This is the right half of the lower door on an indoor delivery robot. We need 3,000 a year.

Datum: floor level, robot centreline, y forward. The outside continues the body: a superellipse of power 3.5 about y = 0, half width 233 mm, nose at y = 269 at z = 250, 256 at z = 430 and 242 at z = 576.

Neighbours: a mirrored leaf across x = 0; a fixed side panel whose edge runs from y = 124 at z = 250 to y = 104 at z = 576; a fixed band from z = 578 up. Leave about 3 mm at the panel and between the leaves, 2 mm at the band. Nothing may hang below z = 250, where a lidar looks out.

Two steel brackets carry it, turned 13° (outer end rearward). Their screw faces centre on (122.2, 239.5) and (115.7, 211.2). Screws sit 28 mm either side, at z = 277 and 307 on the first, 517 and 547 on the second. Guests may pull the free edge with 50 N.

The leaf has to match a doubly curved body and still offer eight flat screw seats inside. Injection-moulded ABS gives both in one piece, and 3,000 a year carries the mould.

The skin is 3 mm thick. It stops 1.5 mm from the centreline, 3 mm ahead of the panel's edge line and at z = 576, and its lower edge is exactly at z = 250.

Eight cored bosses, 8.4 mm across at their seats, take 4.2 mm thread-forming screws. They all point along the brackets' 13° direction, so the mould opens that way and needs no slides for them.

The bosses stand in two upright rows. A rib joins each row from bottom to top, 290 mm long, 7 mm high and, where it meets the skin, 2 mm thick at the bottom and 1.5 mm at the top. It carries a pull between the two brackets, and is thin enough against the 3 mm skin to limit sink marks on the visible face.

The bosses cannot be so thin: a 4.2 mm screw needs a boss twice as wide, and the walls are 2.7 to 3.1 mm thick at the skin. On plain feet the plastic would be up to 3.8 mm thick, a quarter more than the skin, and would leave eight sink marks on the visible face. So each core runs 1 mm into the skin, and each boss has a groove round its foot, 2 mm wide and 1 mm deep, which bring the foot down to about 3 mm. The skin keeps 2 mm under the grooves and at least 1.6 mm under the cores. The grooves stop at either side of the rib, so that it carries its pull across them.

CAD program (FreeCAD, mm):

```python
"""Lower leaf right."""

import math

import FreeCAD as App
import Part
from FreeCAD import Vector

X, Y, Z = Vector(1, 0, 0), Vector(0, 1, 0), Vector(0, 0, 1)
SIDES = (1, -1)
WALL = 3  # all outer shells
DOOR_GAP = 3
RIB_T = 1.8
RIB_H = 7
FOOT_GROOVE = (2, 1)  # round each boss, against sink marks: width and depth
DRAFT = math.tan(math.radians(0.6))
FULL_FRONT, FULL_REAR = 3.5, 3.7  # powers of the superellipse that the plan follows
HULL = [
    (265, 50, -266, 50, 221, 0),
    (269, 100, -270, 100, 225, 0),
    (272, 170, -273, 170, 230, 0),
    (269, 250, -275, 250, 233, 0),
    (256, 430, -272, 430, 234, 0),
    (239, 610, -265, 610, 233, 0),
    (223, 780, -255, 780, 232, 0),
    (214, 850, -249, 850, 231, 0),
    (203, 893, -213, 930, 228, 5),
    (190, 921, -160, 1010, 219, 18),
    (179, 942, -141, 1056, 209, 30),
    (168, 963, -118, 1082, 200, 38),
    (158, 983, -65, 1087, 186, 45),
]
SLOT_HIGH = 250
BAND_LOW = 578
JAMB = [(124, SLOT_HIGH), (88, 835)]
DECK_T = 3
ROOF = 327  # from a floor deck to its roof deck
SHAFT_AT = Vector(206, 79, 0)
ARM_L = 59
ARM_ANGLE = 118
ARM_T = 4
LUG_SPAN = 158
LUG_ANGLE = 13
LUG_SCREWS = 56
LUG_DROPS = (18, 48)
LUG_REACH = {"Long lug": 93, "Middle lug": 64}
ARM_PIN = SHAFT_AT + App.Rotation(Z, ARM_ANGLE).multVec(X * ARM_L)
CRANK_PIN = ARM_PIN + App.Rotation(Z, -LUG_ANGLE).multVec(X * -LUG_SPAN)
BUSH_FLANGE = 1
ARM_DROP = 6.5
END_PLAY = 0.5
ARM_Z = (DECK_T + BUSH_FLANGE, ROOF - ARM_DROP - ARM_T)  # from a floor deck's underside
LUG_Z = (ARM_Z[0] + ARM_T + BUSH_FLANGE, ARM_Z[1] - END_PLAY - BUSH_FLANGE)
TIER_LUGS = ("Long lug", "Middle lug")


def prism(corners, way):
    """The prism that a polygon sweeps along a vector."""
    return Part.Face(Part.makePolygon(corners + corners[:1])).extrude(way)


def even(rows, step):
    """Rows at even steps, on curves that pass through the given ones and never overshoot them."""
    spans = [math.dist(a[:5], b[:5]) ** 0.5 for a, b in zip(rows, rows[1:])]
    rates = [[(v - u) / h for u, v in zip(a, b)] for a, b, h in zip(rows, rows[1:], spans)]
    slopes = [rates[0]]
    for a, b in zip(rates, rates[1:]):
        slopes.append([2 * p * q / (p + q) if p * q > 0 else 0 for p, q in zip(a, b)])
    slopes.append(rates[-1])
    out, count = [], round(sum(spans) / step)
    for i in range(count + 1):
        s, k = i * sum(spans) / count, 0
        while k < len(spans) - 1 and s > spans[k]:
            s, k = s - spans[k], k + 1
        t, h = s / spans[k], spans[k]
        out.append([
            (1 + 2 * t) * (1 - t) ** 2 * a + t * (1 - t) ** 2 * h * p + t * t * (3 - 2 * t) * b + t * t * (t - 1) * h * q
            for a, b, p, q in zip(rows[k], rows[k + 1], slopes[k], slopes[k + 1])
        ])
    return out


def on_section(row, bearing):
    """The point of a section at a bearing, in degrees from the nose toward +x."""
    nose, nose_z, tail, tail_z, half, widest = row
    s, c = math.sin(math.radians(bearing)), math.cos(math.radians(bearing))
    power, depth = (FULL_FRONT, nose - widest) if c > 0 else (FULL_REAR, widest - tail)
    r = (abs(s) ** power + abs(c) ** power) ** (-1 / power)
    y = widest + depth * r * c
    return Vector(half * r * s, y, tail_z + (nose_z - tail_z) * (y - tail) / (nose - tail))


def spline(points):
    """A smooth edge through the points."""
    curve = Part.BSplineCurve()
    curve.interpolate(points)
    return curve.toShape()


def ring(points):
    """A smooth closed wire through the points."""
    curve = Part.BSplineCurve()
    curve.interpolate(Points=points, PeriodicFlag=True, Parameters=[float(k) for k in range(len(points) + 1)])
    return Part.Wire([curve.toShape()])


def lofted(rings, wall=0.0):
    """A smooth solid through rings of points, from the bottom up; with wall, the room inside it."""
    wires = []
    for k, row in enumerate(rings):
        below, above, points = rings[max(k - 1, 0)], rings[min(k + 1, len(rings) - 1)], []
        flat = (row[len(row) // 3] - row[0]).cross(row[2 * len(row) // 3] - row[0]).normalize()
        for i, point in enumerate(row):
            inward = (row[(i + 1) % len(row)] - row[i - 1]).cross(above[i] - below[i]).normalize()
            if k in (0, len(rings) - 1):
                lean = inward.dot(flat)
                inward = (inward - flat * lean) * (1 / (1 - lean ** 2))
            points.append(point + inward * wall)
        wires.append(ring(points))
    return Part.makeLoft(wires, True, False, False, 8)


def hull(wall=0.0):
    """The body's outer form, or what is left of it so far under the skin."""
    return lofted([[on_section(row, 360 * k / 32) for k in range(32)] for row in even(HULL, 5)], wall)


BODY = hull()
ROOM = hull(WALL)
GROOVE_FLOOR = hull(WALL - FOOT_GROOVE[1])
MID_WALL = hull(WALL / 2)


def reach_from(start, way):
    """How far a ray from inside runs until it meets the wall."""
    inside = Part.makeLine(start, start + way * 200).common(ROOM)
    return max((v.Point - start).dot(way) for v in inside.Vertexes)


def jamb_at(z):
    """The y of the straight part of the door jamb."""
    return JAMB[0][0] + (JAMB[1][0] - JAMB[0][0]) * (z - JAMB[0][1]) / (JAMB[1][1] - JAMB[0][1])


def cone(at, way, d, length, taper=DRAFT):
    return Part.makeCone(d / 2, d / 2 + taper * length, length, at, way)


def grooves(door, seats, way, screw):
    """Grooves in the skin round the feet of bosses. They are cut first, so that ribs and bosses stand whole in them."""
    pits = []
    for seat in seats:
        reach = reach_from(seat, way)
        foot = 2 * screw + 2 * DRAFT * reach
        pit = cone(seat, way, foot + 2 * FOOT_GROOVE[0] + 2 * DRAFT * reach, reach + 12, -DRAFT)
        pits.append(pit.rotated(seat, way, 90).common(GROOVE_FLOOR))  # the cone's seam lies where the rib crosses
    return door.cut(pits)


def bosses(door, seats, way, screw):
    """Cored bosses for thread-forming screws, from their seats to the wall of a shell."""
    posts, cores = [], []
    for seat in seats:
        reach = reach_from(seat, way)
        posts.append(cone(seat, way, 2 * screw, reach + 12).common(MID_WALL))
        cores.append(cone(seat, way, 0.8 * screw, reach + 1, -DRAFT))
    return door.fuse(posts).cut(cores)


def rib(middle, way, length):
    """An upright rib inside a shell that is drawn from its mould that way."""
    starts = [middle + Z * (length * k / 8) for k in range(-4, 5)]
    roots = [start + way * (reach_from(start, way) + WALL / 2) for start in starts]  # deeper than the grooves
    crest = [root - way * (RIB_H + WALL / 2) - Z * k for k, root in enumerate(roots, -4)]
    shape = Part.Face(Part.Wire([
        spline(roots),
        Part.makeLine(roots[-1], crest[-1]),
        spline(crest),
        Part.makeLine(crest[0], roots[0]),
    ]))
    aside = Z.cross(way)
    foot = roots[4] - Z * length
    wedge = prism(
        [foot + way * (s * 50) + aside * (e * (RIB_T / 2 + s * 50 * DRAFT)) for s, e in ((1, 1), (-1, 1), (-1, -1), (1, -1))],
        Z * (2 * length),
    )
    return wedge.common(shape.translated(aside * RIB_T).extrude(aside * (-2 * RIB_T)))


def lug_place(top):
    """A lug's own y points to the leaf, and its z into the cabin."""
    middle = (ARM_PIN + CRANK_PIN) * 0.5
    return App.Placement(
        Vector(middle.x, middle.y, SLOT_HIGH + LUG_Z[top]),
        App.Rotation(Z, -LUG_ANGLE) * App.Rotation(Y, 180 * top),
    )


def make_lower_leaf_right():
    way = App.Rotation(Z, -LUG_ANGLE).multVec(Y)
    x0, high = DOOR_GAP / 2, BAND_LOW - 2
    region = prism(
        [
            Vector(x0, 300 + DOOR_GAP, SLOT_HIGH),
            Vector(x0, jamb_at(SLOT_HIGH) + DOOR_GAP, SLOT_HIGH),
            Vector(x0, jamb_at(high) + DOOR_GAP, high),
            Vector(x0, 300 + DOOR_GAP, high),
        ],
        X * (300 - x0),
    )
    door = BODY.common(region).cut(ROOM)
    for s in SIDES:
        seats = [
            lug_place(top).multVec(Vector(s * SIDES[top] * LUG_SCREWS / 2, LUG_REACH[lug], drop))
            for top, lug in enumerate(TIER_LUGS)
            for drop in LUG_DROPS
        ]
        door = grooves(door, seats, way, 4.2)
        door = door.fuse(rib((seats[0] + seats[2]) * 0.5, way, seats[2].z - seats[0].z + 20))
        door = bosses(door, seats, way, 4.2)
    return door


result = make_lower_leaf_right()
Part.show(result)
```
